A robot charges through two metal strips on its rear door. They carry 29.4 V and 4 A, and the door is steel, so they need an insulating carrier.

Measure from the point midway between the strips on the door's outer face, which is curved to a radius of 263.4 about an upright axis. The strips are 70 × 12 × 4 with round ends, level, 12.5 above and below. Each has M4 threads 40 apart, screwed from behind, and the door has 12 mm holes there for heads and leads. The strips' front faces must stand flat, 8.6 in front of the door. The dock's nose comes to 19.6 mm from the door, and its plungers press 2.5 N on each strip.

The door offers M4 threads at x = ±50.3, 20.5 up and down. The block meets peroxide fog and wiping. One per robot, 150 a year.

The back follows a curved door while the front is flat, and screw heads sink in from behind. At 150 a year a mould would not pay, so I have it sintered in PA12, which insulates and needs no draft.

A flange 118 × 58 and 2.9 thick follows the door and takes the four screws into the door. On it stands a flat pad, 82 × 48, whose face is 6.6 in front of the door.

Two grooves 2 deep locate the strips and keep them from turning. The strips stand 2 proud, so the plungers touch metal first. Between the grooves 12.5 mm of nylon remains.

Behind each strip screw a 9 mm counterbore leaves 4 mm of nylon. An M4 × 8 screw then just fills the 4 mm strip and does not stick out at the front. The back is curved to 263.5, a tenth more than the door.

The part in build123d (millimetres):

```python
"""Contact block. Insulates the two charging strips on the battery door.

The origin lies on the axis of the door's curve, 263.4 in from the door's outer face and 132.5 below the middle of the strips; y points out through the door, z up.
"""

from build123d import *

BASE_R = 260
BASE_Z1 = 198
DOOR_T = 2
DOOR_LIFT = 1.4
CONTACT_Z, STRIP_W, STRIP_H, STRIP_T, STRIP_HOLES, STRIP_GRIP, BLOCK_FACE = (120, 145), 70, 12, 4, 40, 4, 270
BLOCK_SCREW_AZ, BLOCK_SCREW_Z = 11, (112, 153)
PANEL_GAP = 0.1
CLEARANCE = {3: 3.4, 4: 4.5, 5: 5.5, 6: 6.6, 8: 9}
UP = (Align.CENTER, Align.CENTER, Align.MIN)
FLIP = Rot(180, 0, 0)


def radial(azimuth, r, z, tilt=0):
    """A place on the outside, so many degrees round from the front: its z points out, its y up."""
    return Rot(0, 0, azimuth) * Pos(0, -r, z) * Rot(90 - tilt, 0, 0)


DOOR_R = BASE_R + DOOR_LIFT + DOOR_T
BLOCK_SCREWS = [radial(180 + a, DOOR_R, z) for a in (-BLOCK_SCREW_AZ, BLOCK_SCREW_AZ) for z in BLOCK_SCREW_Z]

middle, strip_back = sum(CONTACT_Z) / 2, BLOCK_FACE - STRIP_T / 2
with BuildPart() as block:
    with BuildSketch(Plane.XZ):
        with Locations((0, middle)):
            RectangleRounded(118, 58, 8)
    extrude(amount=-BLOCK_FACE)
    Cylinder(DOOR_R + 3, BASE_Z1, align=UP, mode=Mode.INTERSECT)
    with BuildSketch(Plane.XZ.offset(-BLOCK_FACE)):
        with Locations((0, middle)):
            RectangleRounded(STRIP_W + 12, 48, 8)
    extrude(amount=16)
    Cylinder(DOOR_R + PANEL_GAP, BASE_Z1, align=UP, mode=Mode.SUBTRACT)
    with BuildSketch(*[Plane(radial(180, strip_back, z)) for z in CONTACT_Z]):
        SlotOverall(STRIP_W + 0.5, STRIP_H + 0.5)
    extrude(amount=STRIP_T, mode=Mode.SUBTRACT)
    with Locations(*[radial(180, strip_back - 10, z) * Pos(k * STRIP_HOLES / 2, 0) * FLIP for z in CONTACT_Z for k in (-1, 1)]):
        CounterBoreHole(CLEARANCE[4] / 2, 4.5, 10 - STRIP_GRIP, 12)
    with Locations(*BLOCK_SCREWS):
        Cylinder(2.4, 10, mode=Mode.SUBTRACT)

result = block.part
```
